Each finger of an air-driven training glove carries a row of bellows on its back. At both ends of the row, a seat on the cloth holds the last neck and a clip that snaps over it. Design that seat.

Datum: the neck's middle, on the cloth; x points to the end of the row.
- Neck: soft, 11.8 mm across from x = -2.65 to 3.3 (to 1.55 at the air inlet's end of the row), axis 9.5 mm above the cloth. Toward the folds it flares, with a radius of 0.35 mm, to 12.4 mm across at x = -3. The first fold rises from there.
- Clip: two legs with hooks from x = -3 to 3, hook tips 10.6 mm apart, catch faces 4 mm up, leg ends 1.6 mm up. Inside of its end wall: x = 8.2. At the fingertip, its hollow is 11.4 mm wide at x = 5.3 and narrows to 9.6 mm at the end wall; at the air inlet it is wider.
- A square flange behind the neck, x = 3.3 to 5.3, reaches down to 4.1 mm.
- The clip pushes outward with 20 N and pulls inward with 10 N.
- The seat is fixed to soft cloth before the clip goes on.
- The next finger's row is 24 mm away.
- 200,000 a year.

The seat has three jobs: cradle the neck, catch the hooks, and stop the clip from sliding along the row.

It is injection moulded in ABS along the neck's axis and parted at x = 3. The core forms the cradle and the cavity forms the stops. The stitch holes run across that direction and need side pins or drilling.

- **Cradle:** two horns, 6 mm high, fit the 11.8 mm neck. Their ledges are 11.8 mm across, so each hook catches 0.6 mm under them. At x = -3 sharp edges would dig 0.2 mm into the neck's flare, which flexes at every stroke. So the cradle's edges there have a 0.5 mm round, which opens it to 12.7 mm across and clears the flare's 12.4 mm.
- **Stops:** two blocks from x = 3 to 8.0. The hooks push against their front. The clip's end wall meets their rear after 0.2 mm when suction pulls. Their tops are at 3.8 mm and fall away, which leaves 0.3 mm under the flange.
- **Feet:** a 22 x 13 mm plate, 1.5 mm thick, with round corners. Three 1.2 mm stitch holes a side take the thrust into the cloth. They are 3.1 mm out from the ledges, so a machine needle can pass beside the bare seat.

The part in FreeCAD (millimetres):

```python
"""End seat."""

import math
import FreeCAD as App
import Part
from FreeCAD import Vector

LEAD_IN = 0.3
ROOT_R = 0.7
BLOCK_W = 14
LEG_TIP = 1
END_WALL = 1.8
BLOCK_DRAFT = 0.6
COLLAR_L = 6
INLET_L = 13
FOOT_SPAN, FOOT_T, FOOT_R = 22, 1.5, 2.5
STITCH_D, STITCH_Y, STITCH_END = 1.2, 9, 1.7  # each foot is sewn on before the clip goes on, with 3 of room for the needle beside the bare seat
SEAT_H, SEAT_WALL, STOP_H, STOP_FLANK = 6, 1.4, (3.8, 3.2), 76
CATCH_Z = 4
SNAP = 0.6
SNAP_PLAY = 0.1
AXIS_Z = 9.5
NECK_D = 11.8
MOUTH_R = 0.5  # round of the cradle's edges toward the folds, where the neck flares
SEAT_W, LEG_Z = BLOCK_W - 2 * (LEG_TIP + SNAP_PLAY), FOOT_T + SNAP_PLAY
NECK_END, ROOM_END = COLLAR_L / 2, INLET_L - COLLAR_L / 2 - END_WALL


def drawn_in(x):
    """The draft at x from the parting."""
    return abs(x) * math.tan(math.radians(BLOCK_DRAFT))


def stitch_holes(length):
    """Three in each foot; a seat no longer than the neck would have two."""
    first, last = STITCH_END - NECK_END, length - NECK_END - STITCH_END
    return [(x, y) for x in ((first, (first + last) / 2, last) if length > COLLAR_L else (first, last)) for y in (-STITCH_Y, STITCH_Y)]


def edge(*points):
    """A line through two points or an arc through three."""
    return (Part.Arc if len(points) == 3 else Part.LineSegment)(*points).toShape()


def rounded(points, radius):
    """A closed outline with all its corners rounded."""
    corners = []
    for i, p in enumerate(points):
        a = (points[i - 1] - p).normalize()
        b = (points[(i + 1) % len(points)] - p).normalize()
        half = a.getAngle(b) / 2
        reach = radius / math.tan(half)
        middle = p + (a + b).normalize() * (radius / math.sin(half) - radius)
        corners.append((p + a * reach, middle, p + b * reach))
    edges = []
    for i, corner in enumerate(corners):
        edges += [edge(*corner), edge(corner[2], corners[(i + 1) % len(corners)][0])]
    return Part.Wire(edges)


def foot_section(x, inset):
    y = (FOOT_SPAN + 1) / 2
    low, high = inset, FOOT_T - inset
    return Part.makePolygon([Vector(x, -y, low), Vector(x, y, low), Vector(x, y, high), Vector(x, -y, high), Vector(x, -y, low)])


def seat_section(x, inset):
    """A cradle for the neck, with a ledge on each side."""
    side, waist = SEAT_W / 2 - inset, SEAT_W / 2 - SNAP - SNAP_PLAY - inset
    ledge, top, neck_r = CATCH_Z + inset, SEAT_H - inset, NECK_D / 2 + inset
    axis = Vector(x, 0, AXIS_Z)

    # centres of the lead-in rounds, at the side and at the neck
    z = top - LEAD_IN
    outer = Vector(x, side - LEAD_IN, z)
    inner = Vector(x, math.sqrt((neck_r + LEAD_IN) ** 2 - (AXIS_Z - z) ** 2), z)
    up, to_neck = Vector(0, 0, 1), (axis - inner).normalize()

    p = [
        Vector(x, waist, FOOT_T / 2),
        Vector(x, waist, ledge),
        Vector(x, side, ledge),
        Vector(x, side, z),
        outer + Vector(0, 1, 1).normalize() * LEAD_IN,
        outer + up * LEAD_IN,
        inner + up * LEAD_IN,
        inner + (up + to_neck).normalize() * LEAD_IN,
        inner + to_neck * LEAD_IN,
    ]
    right = [p[0:2], p[1:3], p[2:4], p[3:6], p[5:7], p[6:9]]
    left = [[Vector(q.x, -q.y, q.z) for q in reversed(piece)] for piece in reversed(right)]
    neck = [right[-1][-1], Vector(x, 0, AXIS_Z - neck_r), left[0][0]]
    base = [left[-1][-1], right[0][0]]
    return Part.Wire([edge(*piece) for piece in right + [neck] + left + [base]])


def seat_window(x, inset):
    """The channel between the cradle's two horns."""
    y = SEAT_W / 2 - (SNAP + SNAP_PLAY + SEAT_WALL - inset)
    low, high = LEG_Z - inset, AXIS_Z + inset
    return rounded([Vector(x, -y, low), Vector(x, y, low), Vector(x, y, high), Vector(x, -y, high)], ROOT_R)


length = INLET_L
parting = NECK_END

end, stop = length - NECK_END, NECK_END + 2 * SNAP_PLAY
soles, cradle, window = [
    Part.makeLoft([section(x, drawn_in(x - parting)) for x in sorted({-NECK_END, parting, last})], True, True)
    for section, last in ((foot_section, end), (seat_section, NECK_END), (seat_window, end))
]

outline = [
    Vector(x, side * (FOOT_SPAN / 2 - 2 * drawn_in(x - parting)), -SEAT_H)
    for side in (-1, 1)
    for x in (-NECK_END - 0.1, parting, end + 0.1)[::-side]
]
feet = Part.Face(rounded(outline, FOOT_R)).extrude(Vector(0, 0, 2 * SEAT_H))
part = soles.common(feet).fuse(cradle).removeSplitter()

if length > COLLAR_L:  # two stops between the clip's hooks and its end wall take the bellows' push and pull
    depth = ROOM_END - stop
    wide = SEAT_W / 2
    narrow = wide - depth / math.tan(math.radians(STOP_FLANK))
    z = FOOT_T / 2
    stops = Part.Face(Part.makePolygon([
        Vector(NECK_END, -wide, z),
        Vector(NECK_END + depth, -narrow, z),
        Vector(NECK_END + depth, narrow, z),
        Vector(NECK_END, wide, z),
        Vector(NECK_END, -wide, z),
    ])).extrude(Vector(0, 0, STOP_H[0] - z))
    slope = Part.Face(Part.makePolygon([
        Vector(NECK_END, -SEAT_W, STOP_H[0]),
        Vector(ROOM_END, -SEAT_W, STOP_H[1]),
        Vector(ROOM_END, -SEAT_W, STOP_H[0]),
        Vector(NECK_END, -SEAT_W, STOP_H[0]),
    ])).extrude(Vector(0, 2 * SEAT_W, 0))
    part = part.fuse(stops.cut(slope)).removeSplitter()

part = part.cut(window)

# the round stands 0.01 outside the edges, so that it crosses their faces and cuts clean
centre = Vector(MOUTH_R - NECK_END - 0.01, NECK_D / 2 + drawn_in(NECK_END + parting) + MOUTH_R - 0.01, AXIS_Z)
a = centre + Vector(0, -MOUTH_R, 0)
b = centre + Vector(-1, -1, 0).normalize() * MOUTH_R
c = centre + Vector(-MOUTH_R, 0, 0)
d = centre + Vector(-2 * MOUTH_R, 0, 0)
e = centre + Vector(-2 * MOUTH_R, -2 * MOUTH_R, 0)
f = centre + Vector(0, -2 * MOUTH_R, 0)
mouth = Part.Face(Part.Wire([edge(a, b, c), edge(c, d), edge(d, e), edge(e, f), edge(f, a)]))
part = part.cut(mouth.revolve(Vector(0, 0, AXIS_Z), Vector(1, 0, 0), 360))

for x, y in stitch_holes(length):
    part = part.cut(Part.makeCylinder(STITCH_D / 2, SEAT_H, Vector(x, y, -SEAT_H / 2)))

result = part.removeSplitter()
Part.show(result)
```
